300 A must pass from a swinging blade's cam to a fixed copper strap without using the hinge as a conductor. The datum is the M10 bolt's axis at the underside of the hinge's bridge: the cam is 40 mm wide with its edges chamfered 2.5 mm, reaches from 24.5 to 45 mm ahead, where a 51 mm wide collar begins, and from 18.5 to 41 mm below, has an 8 mm web in its middle and needs about 75 N on each side, while the hinge's cheeks leave 52 mm between them. Four 4 mm rivets sit 25 and 37 mm ahead, 17 mm to each side, with the 0.5 mm feet of the fingers' spring backup leaves between bridge and contact, and a pad of the same thickness under the bridge at the bolt; the 30 mm wide strap is bolted below, the place is outdoors, and the yearly need is 30,000.

The contact has to be spring and conductor at once. At 75 N on a 31 mm lever, a finger 36 mm wide at its root and 1.2 mm thick sees about 270 MPa if it works alone. Plain copper would relax at that; mill-hardened beryllium copper C17510 holds it and still conducts about half as well as copper.

One stamped plate carries both fingers. They slope inward by 7°, then run straight for 6 mm against the cam. The die bends each 1.5 mm past its seat, so the cam spreads them and makes the force. They taper to 18 mm at the tips, where the pair carries 6.9 A/mm².

A 16 mm fork clears the web. The 30 mm square tail goes under the bolt directly onto the strap, so the current does not need the rivets; they hold the finger roots, against about 2.3 Nm a side, and the backup leaves to the bridge. Its 36 mm² section runs at 8.3 A/mm², which needs a heating test. The contact is silvered.

CAD program (build123d, mm):

```python
"""Lower contact. Two fingers on one plate, whose tail is bolted straight onto the terminal strap: hinge, rivets and backup leaves are not in the circuit."""

from math import cos, radians, sin
from build123d import *

def step(point, length, angle):
    """The point that lies length further on, at angle above +x."""
    return point[0] + length * cos(radians(angle)), point[1] + length * sin(radians(angle))


BOLT_X = 51
PIVOT_X = 103
BOLT_HOLE = 11
CAM_W = 40
HINGE_W = 62
RIVET_X = -21
RIVET_PITCH = 12
RIVET_Y = 17
RIVET_HOLE = 4.1
RIVETS = [(RIVET_X + i * RIVET_PITCH / 2, j * RIVET_Y) for j in (1, -1) for i in (1, -1)]
CONTACT_T, CONTACT_R, CONTACT_SLANT, CONTACT_LAND = 1.2, 2.4, 7, 6
FINGER_BACK, FINGER_TIP, FINGER_FRONT, FINGER_ROOT, FORK_X, FORK_W = 8, 26, 44, -6, 27, 16
BACKUP_T = 0.5
CONTACT_HEEL = (24.4, -BACKUP_T - CONTACT_T / 2)
CONTACT_KNEE = step(CONTACT_HEEL, (CONTACT_HEEL[0] - (CAM_W + CONTACT_T) / 2) / sin(radians(CONTACT_SLANT)), -90 - CONTACT_SLANT)
FINGER_LINE = [CONTACT_HEEL, CONTACT_KNEE, step(CONTACT_KNEE, CONTACT_LAND, -90)]
CONTACT_SECTION = [(-y, z) for y, z in reversed(FINGER_LINE)] + FINGER_LINE
EDGE_R = 3
STRAP_W = 30

low = FINGER_LINE[-1][1]
with BuildPart() as part:
    with BuildSketch(Plane.YZ):
        with BuildLine():
            FilletPolyline(*CONTACT_SECTION, radius=CONTACT_R + CONTACT_T / 2)
        trace(line_width=CONTACT_T)
    extrude(amount=FINGER_FRONT, dir=(1, 0, 0))
    with BuildSketch(Plane.XZ) as side:
        Polygon((FINGER_BACK, 0), (FINGER_BACK, FINGER_ROOT), (FINGER_TIP, low), (FINGER_FRONT, low), (FINGER_FRONT, 0), align=None)
        fillet(side.vertices().group_by(Axis.Y)[0], EDGE_R)
    extrude(amount=HINGE_W, both=True, mode=Mode.INTERSECT)
    with BuildSketch(Plane.XY.offset(-BACKUP_T)):
        RectangleRounded(STRAP_W, STRAP_W, EDGE_R)
    extrude(amount=-CONTACT_T)
    fillet([e for e in part.edges(Select.NEW).filter_by(Axis.Z) if abs(e.center().X - FINGER_BACK) < 0.01], 1)
    # Fork for the cam's web
    with BuildSketch(), Locations((FINGER_FRONT, 0)):
        RectangleRounded(2 * (FINGER_FRONT - FORK_X), FORK_W, EDGE_R)
    extrude(amount=FINGER_ROOT, mode=Mode.SUBTRACT)
    Hole(BOLT_HOLE / 2)
    with Locations((PIVOT_X - BOLT_X, 0)), Locations(*RIVETS):
        Hole(RIVET_HOLE / 2)

result = part.part
```
